This plate carries the payload of a six-legged motion platform. Six joints push on it from below. 100 a year, indoors.

Datum: plate centre, angles from +x.
- Payload, on top: eight M10 on radius 450, from 30° in steps of 45°; twelve M8 on radius 247.5, from 0° in steps of 30°.
- Joints, underneath: centres 292 out along −30°, 90° and 210°, and 79 to each side of those lines. Each has a Ø39.95 × 2 spigot and four M8 bolts, ±28 along the line and ±32 across, which reach 15 mm into the plate.
- Tilt sensor, underneath at 210°: two M4 at 226 out, ±17 across, reaching 8 mm in. Its body reaches in to radius 182.
- Clear middle for cables: at least Ø320.
- Load: 200 kg payload; up to 8.4 kN at one joint. It acts along the leg, through the joint's centre 58 mm below the plate; the leg can lean 40° about each of the joint's two axes.
- Mass: 35 kg at most.

The outer M10 circle and the mass limit set the plate. I use Ø1,000, which leaves 45 mm outside the M10 threads, in 20 mm 6061-T6. Twenty millimetres gives the M10 threads two diameters in aluminium and takes the joint bolts' 15 mm. A straight pull of 8.4 kN puts 2.1 kN on each of a joint's four bolts. A leaning leg loads them more, through the 58 mm lever: at 40° about both axes the worst bolt bears 1.2 kN from the pull, 2.8 kN from the tilt along the line and 1.9 kN from the tilt across it, 5.9 kN in all. The proof load of an M8 bolt of class 8.8 is 21 kN.

The opening is Ø400, which leaves 43 mm inside the M8 circle. Four arc slots, radius 355 to 425 and 60° long, take out about 6 kg and bring the ring to roughly 29 kg. They start 12 mm outside the outermost joint threads and end 20 mm inside the M10 threads.

The blank is laser cut with opening and slots. It is then milled for six Ø40 × 2.5 recesses, deeper than the spigots so that the joints seat on their flanges. The sensor's M4 holes stop at 12 mm, so the payload face stays whole there. Powder coat follows, with the fits masked.

The part in CadQuery (millimetres):

```python
"""Top ring."""

import math
import cadquery as cq

LEAD_IN = 0.5


def polar(radius, angle):
    return radius * math.cos(math.radians(angle)), radius * math.sin(math.radians(angle))


def circle_of(radius, count, start=0):
    return [polar(radius, start + k * 360 / count) for k in range(count)]


def corners(x, y):
    return [(x, y), (-x, y), (-x, -y), (x, -y)]


PLATE_D, PLATE_T, OPENING_D, PLATE_EDGE = 1000, 20, 400, 1
PAIRS = (-90, 30, 150)  # the pairs of feet; the pairs of heads lie 60 degrees on
HEAD_OUT, HEAD_SIDE = 292, 79
SLOT_R = 8
RING_SLOTS = [(355, 425, start, start + 60) for start in (0, 90, 180, 270)]
PAYLOAD_OUTER, PAYLOAD_INNER = circle_of(450, 8, 30), circle_of(495 / 2, 12)  # M10 and M8
YOKE_BOLTS = corners(28, 32)
RECESS_D = 40
RECESS_H = 2.5
SENSOR_ANGLE = 210
SENSOR_OUT = 212
SENSOR_HOLES = [(14, -17), (14, 17)]
SENSOR_TAP_L = 12


def turned(angle, x, y):
    c, s = math.cos(math.radians(angle)), math.sin(math.radians(angle))
    return x * c - y * s, x * s + y * c


SIDES = [(pair, side) for pair in PAIRS for side in (-1, 1)]
RING_SEATS = [turned(pair + 60 * side, HEAD_OUT, -side * HEAD_SIDE) for pair, side in SIDES]
RING_TAPS = [
    turned(pair + 60 * side, HEAD_OUT + x, -side * HEAD_SIDE + y)
    for pair, side in SIDES
    for x, y in YOKE_BOLTS
]
SENSOR_TAPS = [turned(SENSOR_ANGLE, SENSOR_OUT + x, y) for x, y in SENSOR_HOLES]


def discs(spots, diameter, depth):
    return cq.Workplane("XY").pushPoints(spots).circle(diameter / 2).extrude(depth)


def seat(diameter, depth, lead_in=LEAD_IN):
    """A flat-bottomed bore with its lead-in, sunk upwards from z = 0, to subtract."""
    r = diameter / 2
    return (
        cq.Workplane("XZ")
        .polyline([(0, 0), (0, depth), (r, depth), (r, lead_in), (r + lead_in, 0)])
        .close()
        .revolve(360, (0, 0, 0), (0, 1, 0))
    )


def arc_slot(inner, outer, start, end):
    middle = (start + end) / 2
    return (
        cq.Workplane("XY")
        .moveTo(*polar(inner, start))
        .lineTo(*polar(outer, start))
        .threePointArc(polar(outer, middle), polar(outer, end))
        .lineTo(*polar(inner, end))
        .threePointArc(polar(inner, middle), polar(inner, start))
        .close()
        .extrude(PLATE_T)
        .edges("|Z")
        .fillet(SLOT_R)
    )


ring = cq.Workplane("XY").circle(PLATE_D / 2).circle(OPENING_D / 2).extrude(PLATE_T)
for slot in RING_SLOTS:
    ring = ring.cut(arc_slot(*slot))
ring = ring.faces("|Z").edges().chamfer(PLATE_EDGE)

for spots, diameter in ((PAYLOAD_OUTER, 10), (PAYLOAD_INNER + RING_TAPS, 8)):
    ring = ring.cut(discs(spots, diameter, PLATE_T))
ring = ring.cut(discs(SENSOR_TAPS, 4, SENSOR_TAP_L))

recess = seat(RECESS_D, RECESS_H)
for x, y in RING_SEATS:
    ring = ring.cut(recess.translate((x, y, 0)))

result = ring
```
